- Job: close the underside of one bay in a box-shaped track frame, so that the box resists twist when the machine turns.
- Datum: underside of the top plate, at the middle of the bay.
- The bay is 240 mm wide between side walls (10 mm steel) and 489 mm long between cross plates. The top plate is 15 mm thick.
- Upright seams run in all four corners.
- The cross plates end 170 mm below the datum. Track rollers turn below and reach up to 179 mm below it.
- Twisting moment on the box: 6 kN m.
- In half of the bays, mud drops in through a 174 × 136 mm opening in the top plate, about 35 mm off the bay's middle, and must get out again.
- 600 needed a year.

In a closed box the twist becomes an even shear flow, so a thin sheet will do. The box encloses 250 × 165 mm between plate middles, and 6 kN m makes 6,000,000 / (2 × 41,400) = 72 N/mm. In 4 mm of S355 that is 18 MPa, or 27 MPa across the hole.

The floor's underside sits 160 mm below the top plate. That leaves 19 mm above the rollers, and 10 mm of cross plate standing below it for a weld from underneath.

The 80 mm hole in the middle lies almost under the opening, where the bay has one, and lets the mud through. The four corners are cut off by 15 mm to pass the upright seams. Outline and hole are laser-cut, and the sheet stays flat.

The sheet measures 238 × 487 mm, 2 mm less than the bay both ways. It goes in from below after walls, cross plates and top plate are welded together, and at the bay's full 240 × 489 mm it would jam. The weld bridges the 1 mm left at each edge.

CAD program (build123d, mm):

```python
"""Middle floor. Its hole lets out the mud that falls in through the top plate.

x runs across the frame, y along it and z up. z = 0 is the floor's underside, 160 mm below the datum.
"""

from build123d import *

PLATE = 10
WALL_X = 120  # inner face of both walls
WEB_SNIPE = 15
FLOOR_T = 4
FLOOR_MUD_D = 80
FLOOR_PLAY = 1  # at each edge, since the floor goes in between welded plates
BEAM_W = 150
BEAM_YS = [105 + 1140 * k for k in range(3)]
BEAM_WALL = 8
DIAPHRAGM_YS = sorted([sum(BEAM_YS[1:]) / 2, *(y + way * (BEAM_W - BEAM_WALL) / 2 for y in BEAM_YS[1:] for way in (-1, 1))])  # middles of the cross plates, along the frame
BAYS = list(zip(DIAPHRAGM_YS, DIAPHRAGM_YS[1:]))
MIDDLE_BAYS = BAYS[1:-1]


def floor_plate(length, thickness, drain):
    """Closes the box against twist between two cross plates; the corners clear their seams."""
    with BuildPart() as floor:
        with BuildSketch() as outline:
            Rectangle(2 * (WALL_X - FLOOR_PLAY), length - 2 * FLOOR_PLAY)
            chamfer(outline.vertices(), WEB_SNIPE)
            Circle(drain / 2, mode=Mode.SUBTRACT)
        extrude(amount=thickness)
    return floor.part


front, rear = MIDDLE_BAYS[0]

result = floor_plate(rear - front - PLATE, FLOOR_T, FLOOR_MUD_D)
```
